Design the fixed base of a 360 kg robot arm. It carries the waist reducer and houses the connectors. Datum: the waist axis on the stand's top face, x forward.

- Stand: eight M20 bolts at (±210, ±237) and (±265, ±214); two 20 mm pins at (320, 215) and (−320, −215), standing 40 high.
- Reducer: seat 215 up, 416 spigot, 24 M12 on a 450 circle.
- Connector panel, 360 by 184, upright at x = −545, centred 108 up, six M6: four at 336 by 160, and one midway along the top and the bottom row.
- Two side covers at y = ±284, centred 100 up, four M8 at 196 by 132. A battery holder of 160 by 98 passes through one opening.
- A 42 mm cable bundle runs from the connectors to the waist axis. The connector space is shut off from the waist by a sealed entry frame (four M5, 130 by 32).
- Small fixings: two M16 at (−450, ±30), 215 up, for a stop block that limits the waist's turn; two M6 in the floor at (69, 0) and (91, 0) for a cable post; an 8 mm hole at (−20, −268), 186 up, for the pin that finds the waist's zero; M6 earth points, three in the connector space and one on the plate at (−160, 248).
- Loads: 40 kNm overturning, 9.75 kNm about the axis.
- IP54; 500 a year.

A round reducer seat, a square bolt pattern and a closed connector box in one stiff piece suit a casting. At 500 a year a sand casting in ductile iron pays for its pattern. One core forms the whole inside.

A cone with 18 mm walls leads the load from the reducer's seat down to a plate 40 mm thick. The seat is 488 across outside, so the M12 circle has metal on both sides. The arm swings all round, so the overturning moment pulls hardest on a bolt when it acts along a diagonal. The squares of the eight bolts' distances add up to 0.457 m² along x and 0.408 m² along y, so the bolt at (265, 214) takes 40 × √((0.265 / 0.457)² + (0.214 / 0.408)²) = 31 kN. That is about a quarter of the preload of an M20 of class 8.8.

The pins stand at the plate's edge, so they locate in half-round notches that are bored with the other holes.

The connector box grows out of the back. A cast wall, 16 thick, divides it from the waist and carries the seat for the entry frame. A floor closes the casting below, with a 10 mm drain. This drain and the cable tube through the reducer leave the waist space open, so it does not reach IP54. The tube cannot be shut, since the cables twist in it as the arm turns, and the drain lets out the water that comes in. What lies there must be tight by itself: the cables pass through in unbroken sheaths, and the battery holder's designer is asked for a lid with a gasket, tight to IP54.

The panel's seat is as cast and may be 1 mm out of flat, so the bare panel would leave gaps and miss IP54. A gasket of soft closed-cell EPDM, 4 thick, therefore goes under it. Squeezed to 2 on the high spots, it is 3 thick in the low ones, still squeezed by a quarter, and so it seals the connector box to IP54. The panel stands 2 to 3 off its seat: its screws must still reach 6 into the iron, and a strap to one of the earth points bonds it.

Sole, reducer seat and spigot bore are milled, with 3 mm of stock on them. The rest stays as cast, with 1.5 degrees of draft outside, and is painted except where earth contacts and the entry frame sit. The seats of the panel and the side covers stand upright without draft, so the core must reach out through their openings and cover them whole, to shape them in place of the pattern.

CAD program (CadQuery, mm):

```python
"""Base."""

import math
import cadquery as cq

DRAFT, STOCK = 1.5, 3  # degrees on castings; metal left on faces that are machined
SLIP = 0.02
LEAD_IN, SKIM = 0.8, 42  # chamfer at a bore's mouth; what one cutter sweeps on the diameter of a cored bore
PITCH = {3: 0.5, 4: 0.7, 5: 0.8, 6: 1, 8: 1.25, 10: 1.5, 12: 1.75, 14: 2, 16: 2, 20: 2.5}
CLEAR = {3: 3.4, 4: 4.5, 5: 5.5, 6: 6.6, 8: 9, 10: 11, 12: 13.5, 14: 15.5, 16: 17.5, 20: 22}  # ISO 273
BASE_PIN = (20, 60)
GAUGE_PIN = 8
BASE_LONG, BASE_WIDE, BASE_PLATE, BASE_HIGH, BASE_WALL = 640, 530, 40, 215, 18
BASE_SIDE, BASE_BACK, BOX_WIDE, BOX_HIGH, ARCH_HIGH = 284, 545, 380, 212, 186
BOX_FRONT, ENTRY_AT = 300, (-85, 70)  # the wall that shuts the connector box, and its cable entry
WAIST_SPIGOT_D = 416
POST_PITCH, POST_REACH = 22, 69  # from screw to screw in a cable post's foot, and from its clamp's middle to the first
X, Y, Z = cq.Vector(1, 0, 0), cq.Vector(0, 1, 0), cq.Vector(0, 0, 1)
SIDES = (-1, 1)


def on(at, way):
    """The workplane through a point that looks one way; its x is X, or Y if it looks along X."""
    return cq.Workplane(cq.Plane(at, Y if abs(way.x) > 0.9 else X, way))


def side_plane(y):
    """The workplane at y in which a side view (x, z) is drawn."""
    return cq.Workplane("XZ", origin=(0, y, 0))


def end_plane(x):
    """The workplane at x in which an end view (y, z) is drawn."""
    return cq.Workplane("YZ", origin=(x, 0, 0))


def polar(r, degrees):
    return r * math.cos(math.radians(degrees)), r * math.sin(math.radians(degrees))


def ring(d, count, start=0):
    return [polar(d / 2, start + 360 * k / count) for k in range(count)]


def grid(wide, high):
    return [(i * wide / 2, j * high / 2) for i in SIDES for j in SIDES]


def outline(view, *corners):
    """A closed wire through corners (x, y) or (x, y, radius)."""
    points = [cq.Vector(c[0], c[1]) for c in corners]
    for k, (corner, p) in enumerate(zip(corners, points)):
        start, arc = p, None
        if len(corner) == 3:
            a, b = (points[k - 1] - p).normalized(), (points[(k + 1) % len(points)] - p).normalized()
            half = math.acos(a.dot(b)) / 2
            back = corner[2] / math.tan(half)
            start = p + a * back
            arc = (p + (a + b).normalized() * (corner[2] * (1 / math.sin(half) - 1)), p + b * back)
        view = view.lineTo(start.x, start.y) if k else view.moveTo(start.x, start.y)
        if arc:
            view = view.threePointArc(*arc)
    return view.close()


def oblong(view, x0, x1, y0, y1, r):
    return outline(view, (x0, y0, r), (x1, y0, r), (x1, y1, r), (x0, y1, r))


def arch(view, wide, high, r, under=-STOCK):
    lean = (high - under) * math.tan(math.radians(DRAFT))
    return outline(view, (-wide / 2, under), (wide / 2, under), (wide / 2 - lean, high, r), (-wide / 2 + lean, high, r))


def spun(*corners, at=(0, 0, 0), way=Z):
    """A solid of revolution from corners (radius, height) or (radius, height, fillet)."""
    plane = on(at, way).plane
    section = cq.Workplane(cq.Plane(at, plane.xDir, -plane.yDir))
    return outline(section, *corners).revolve(360, (0, 0), (0, 1))


def boss(d, at, sunk=6, slope=12):
    """A cast boss whose top is d across."""
    return spun((0, -sunk), (d / 2 + sunk * math.tan(math.radians(slope)), -sunk), (d / 2, 0, 2), (0, 0), at=at)


def seat(at, way, d, deep, middle=0, lead_in=0):
    """A round face or bore: its floor's centre, the way it opens, its diameter and depth, and what is left in its middle."""
    r, c = d / 2, lead_in
    mouth = [(r, deep - c), (r + c + 1, deep + 1)] if c else [(r, deep)]
    return spun((middle / 2, 0), (r, 0), *mouth, (middle / 2, mouth[-1][1]), at=at, way=way)


def holes(at, way, spots, d, deep, pitch=0, sink=(), tip=20):
    """Drilled, tapped or reamed holes in a face; sink is the diameter and height of a counterbore or spot face above that face."""
    drill, drill_deep = d - pitch, deep + 2.5 * pitch
    wall = [(0, -drill_deep - drill / 2 * math.tan(math.radians(tip))), (drill / 2, -drill_deep)]
    if pitch:
        wall += [(drill / 2, -deep), (d / 2, -deep)]
    wall += [(d / 2, 0), (sink[0] / 2, 0), (sink[0] / 2, sink[1])] if sink else [(d / 2, 1)]
    hole = spun(*wall, (0, wall[-1][1])).val()
    return on(at, way).pushPoints(spots).eachpoint(lambda place: hole.moved(place), True)


def tapped(at, way, spots, d, deep):
    return holes(at, way, spots, d, deep, pitch=PITCH[d])


def reamed(at, way, spots, d, deep):
    return holes(at, way, spots, d, deep, tip=31)


def machine(body, features):
    tools = [tool for feature in features for tool in feature.vals()]
    return body.cut(cq.Workplane().newObject(tools), clean=False)


CENTRE = [(0, 0)]
PANEL_UP, SIDE_COVER_UP = 108, 100
BASE_PIN_SPOTS = [(s * BASE_LONG / 2, s * 215) for s in (1, -1)]
SOCKET_SPOTS = grid(130, 32)  # Han 24 B
WAIST_GAUGE_SPOT = [(-20, -268)]
ENTRY = (-BOX_FRONT, *ENTRY_AT)
BASE_STOP = (-450, 0, BOX_HIGH + 3)
BASE_STOP_SPOTS = [(0, -30), (0, 30)]

BASE_FACES = [
    *(oblong(on((-110, s * 146, 0), -Z), -460, 460, -160, 160, 11).extrude(STOCK) for s in SIDES),
    *(seat((x, y, BASE_PLATE + 1), -Z, BASE_PIN[0] + SLIP, BASE_PLATE + 2) for x, y in BASE_PIN_SPOTS),
    seat((0, 0, BASE_HIGH), Z, 500, STOCK + 1, 400),
    seat((0, 0, BASE_HIGH - 44), Z, WAIST_SPIGOT_D, 44, WAIST_SPIGOT_D - SKIM, LEAD_IN),
]
BASE_HOLES = [
    holes((0, 0, BASE_PLATE - 2), Z, grid(420, 474) + grid(530, 428), CLEAR[20], BASE_PLATE, sink=(38, 13)),
    tapped((0, 0, BASE_HIGH), Z, ring(450, 24, 7.5), 12, 24),  # waist case
    tapped((-BASE_BACK, 0, PANEL_UP), -X, grid(336, 160) + [(0, -80), (0, 80)], 6, 12),  # the seat stays as cast, under a soft gasket
    *(tapped((0, s * BASE_SIDE, SIDE_COVER_UP), Y * s, grid(196, 132), 8, 14) for s in SIDES),
    tapped(ENTRY, -X, SOCKET_SPOTS, 5, 10),
    tapped((POST_REACH, 0, BASE_WALL), Z, [(0, 0), (POST_PITCH, 0)], 6, 10),
    tapped((-BOX_FRONT, 70, 110), -X, [(u, 0) for u in (-40, 0, 40)], 6, 11),  # earths
    tapped((-160, 248, BASE_PLATE), Z, CENTRE, 6, 12),
    tapped(BASE_STOP, Z, BASE_STOP_SPOTS, 16, 24),
    reamed((0, 0, ARCH_HIGH), Z, WAIST_GAUGE_SPOT, GAUGE_PIN, 16),
    holes((0, 0, 0), -Z, CENTRE, 10, BASE_WALL + 1),  # a drain
]


def base_outside():
    x, y = BASE_LONG / 2, BASE_WIDE / 2
    half = [(x - 32, 70, 20), (x, 110, 20), (x, y - 30, 20), (x - 30, y, 20), (30 - x, y, 20), (-x, y - 30, 20)]
    plate = (
        outline(cq.Workplane(origin=(0, 0, -STOCK)), *half, *((u, -v, r) for u, v, r in half[::-1]))
        .extrude(BASE_PLATE + STOCK, taper=DRAFT)
        .faces(">Z").edges().fillet(5)
    )
    dome = spun((0, 0), (281, 0), (278, 100, 220), (245, 196, 30), (244, BASE_HIGH + STOCK), (0, BASE_HIGH + STOCK))

    # the seams where the side arches leave the dome and the plate
    seams = (
        cq.selectors.BoxSelector((-125, 200, -5), (125, 275, 190), boundingbox=True)
        + cq.selectors.BoxSelector((-125, -275, -5), (125, -200, 190), boundingbox=True)
    )
    body = (
        plate.union(dome)
        .union(arch(side_plane(BASE_SIDE), 240, ARCH_HIGH, 12).extrude(2 * BASE_SIDE))
        .edges(seams).fillet(6)
    )

    ramp = outline(
        side_plane(BOX_WIDE),
        (-BASE_BACK - 9, -9), (-150, -9), (-150, 165), (-246, 165, 20), (-294, 230), (-BASE_BACK - 9, 230),
    ).extrude(2 * BOX_WIDE)
    body = (
        body
        .union(arch(end_plane(-BASE_BACK), BOX_WIDE, BOX_HIGH, 14).extrude(BASE_BACK - 160).intersect(ramp))
        .union(arch(end_plane(-BASE_BACK), BOX_WIDE + 8, BOX_HIGH + 4, 16).extrude(55))
    )
    for u, v in BASE_STOP_SPOTS:
        body = body.union(boss(34, (BASE_STOP[0] + u, BASE_STOP[1] + v, BASE_STOP[2])))

    # rib across the plate's front
    rib = cq.Solid.makeLoft([
        oblong(cq.Workplane(origin=(0, 0, z)), 190, front, -wide, wide, 8).val()
        for z, front, wide in ((BASE_PLATE - 6, x - 34, 124), (BASE_PLATE + 22, x - 36, 64))
    ])
    return body.union(rib)


def base_room():
    """The dome's hollow over its floor, the connector box behind its wall, and the two side windows."""
    hollow = spun(
        (0, BASE_WALL), (262, BASE_WALL, 8), (260, 97, 200), (234, 175, 8),
        (WAIST_SPIGOT_D / 2 - STOCK, 175), (WAIST_SPIGOT_D / 2 - STOCK, 235), (0, 235),
    )
    box = outline(
        side_plane(168),
        (22 - BASE_BACK, BASE_WALL, 8), (-130, BASE_WALL), (-130, 149),
        (-256, 149, 20), (-292, 196, 12), (22 - BASE_BACK, 196, 8),
    ).extrude(336)
    wall = cq.Workplane(origin=(-BOX_FRONT, 0, 0)).box(16, BOX_WIDE, BOX_HIGH, centered=(False, True, False))
    return (
        hollow.union(box)
        .cut(wall)
        .cut(oblong(on(BASE_STOP, -Z), -22, 22, -52, 52, 20).extrude(38))
        .union(oblong(on(ENTRY, X), -56, 56, -23, 23, 6).extrude(16))
        .union(oblong(end_plane(-BASE_BACK - 20), -155, 155, PANEL_UP - 68, PANEL_UP + 68, 14).extrude(60))
        .union(oblong(side_plane(BASE_SIDE + 20), -82, 82, SIDE_COVER_UP - 52, SIDE_COVER_UP + 52, 12).extrude(2 * BASE_SIDE + 40))
    )


base = base_outside().cut(base_room())
base = machine(base, BASE_FACES)
result = machine(base, BASE_HOLES)
```
